A rotator's reducer turns a crank that swings the fixture beam. The crank has to run well clear of the column so that no hand is trapped, and this part bridges the gap.

Start from the reducer's output disc. It is 188 mm across and stands 6 mm proud of a fixed case, 262 mm across, whose screw heads are sunk. It has eight M16 threads on a 136 mm circle. The crank's near face lies 83 mm further out; the crank is 23 mm thick, has a centre bore of 100 mm and clearance holes on the same circle.

Transmit 4.5 kN m at the peak in both directions without slip, and keep crank and reducer in line. The surroundings are dusty, with weld spatter. Quantity: 24 a year.

Every surface that matters is round, so it is turned from hollow S235 bar. Eight through holes of 17.5 mm let M16 screws of 130 mm run from the crank right into the disc, so one set of screws clamps all three pieces. Drawn to 90 kN each, they hold 8 × 90 kN × 0.15 × 0.068 m = 7.3 kN m by friction, over the 4.5 asked. A grip of 106 mm also keeps them tight under reversing torque.

At the reducer's end a 3 mm deep recess fits over the 188 mm disc with 0.04 mm of play. Its rim is 200 mm across and stays 3 mm clear of the fixed case. At the other end an 8 mm spigot enters the crank's bore. So both neighbours are centred on the same turned piece.

Past the rim it narrows to 172 mm, which leaves 9 mm of wall outside the screw holes. The bore is 80 mm.

The part in FreeCAD (millimetres):

```python
"""Head hub."""

import math
import FreeCAD as App
import Part
from FreeCAD import Vector

CLEARANCE = {16: 17.5}
LEAD_IN = 0.5
SLIP = 0.04  # off the diameter of a pilot


def polar(radius, angle):
    return radius * math.cos(math.radians(angle)), radius * math.sin(math.radians(angle))


def circle(pcd, count, start=0):
    return [polar(pcd / 2, start + 360 * k / count) for k in range(count)]


def broken(profile, by=LEAD_IN):
    """A turned profile (r, z), anticlockwise, with a chamfer on each square outer corner."""
    points, out = [Vector(r, z, 0) for r, z in profile], []
    for k, here in enumerate(points):
        back, on = points[k - 1] - here, points[(k + 1) % len(points)] - here
        square = abs(math.degrees(back.getAngle(on)) - 90) < 1 and on.cross(back).z > 0 and min(back.Length, on.Length) > 1.9 * by
        out += [here + back * (by / back.Length), here + on * (by / on.Length)] if square else [here]
    return [(p.x, p.y) for p in out]


def spun(profile):
    points = [Vector(r, 0, z) for r, z in profile]
    face = Part.Face(Part.makePolygon(points + points[:1]))
    return face.revolve(Vector(0, 0, 0), Vector(0, 0, 1), 360)


REDUCER_CARRIER = 188
REDUCER_OUT = 28 + 6
REDUCER_OUT_BOLTS = (136, 8, 16)  # circle, count, size
ARM_PILOT = 3  # how far a carrier enters the link that it turns
MIDDLE = 1590
MODULE = 2240
FACING = 2
SLEEPER_PITCH = 1580
BEAM_X = (-2250, 950)
CRANK_THICK = 25 - FACING
COLUMN_PLATE = (340, 440, 20)
HEAD_X = MIDDLE - 1.5 * MODULE - SLEEPER_PITCH / 2
HEAD_SEAT_X = HEAD_X + COLUMN_PLATE[0] / 2
HEAD_HUB_LONG = BEAM_X[0] - CRANK_THICK - HEAD_SEAT_X - REDUCER_OUT  # the hub stands on the carrier
HEAD_HUB_BORE, HEAD_HUB_PILOT = 80, 100
HEAD_HUB = broken([
    (HEAD_HUB_BORE / 2, 0),
    ((REDUCER_CARRIER + SLIP) / 2, 0),
    ((REDUCER_CARRIER + SLIP) / 2, -ARM_PILOT),
    (100, -ARM_PILOT),
    (100, 12),
    (86, 26),
    (86, HEAD_HUB_LONG),
    ((HEAD_HUB_PILOT - SLIP) / 2, HEAD_HUB_LONG),
    ((HEAD_HUB_PILOT - SLIP) / 2, HEAD_HUB_LONG + 8),
    (HEAD_HUB_BORE / 2, HEAD_HUB_LONG + 8),
])


def make_head_hub():
    pcd, count, screw = REDUCER_OUT_BOLTS
    holes = [
        Part.makeCylinder(CLEARANCE[screw] / 2, HEAD_HUB_LONG + 2, Vector(x, y, -1))
        for x, y in circle(pcd, count)
    ]
    return spun(HEAD_HUB).cut(holes)


result = make_head_hub()
Part.show(result)
```
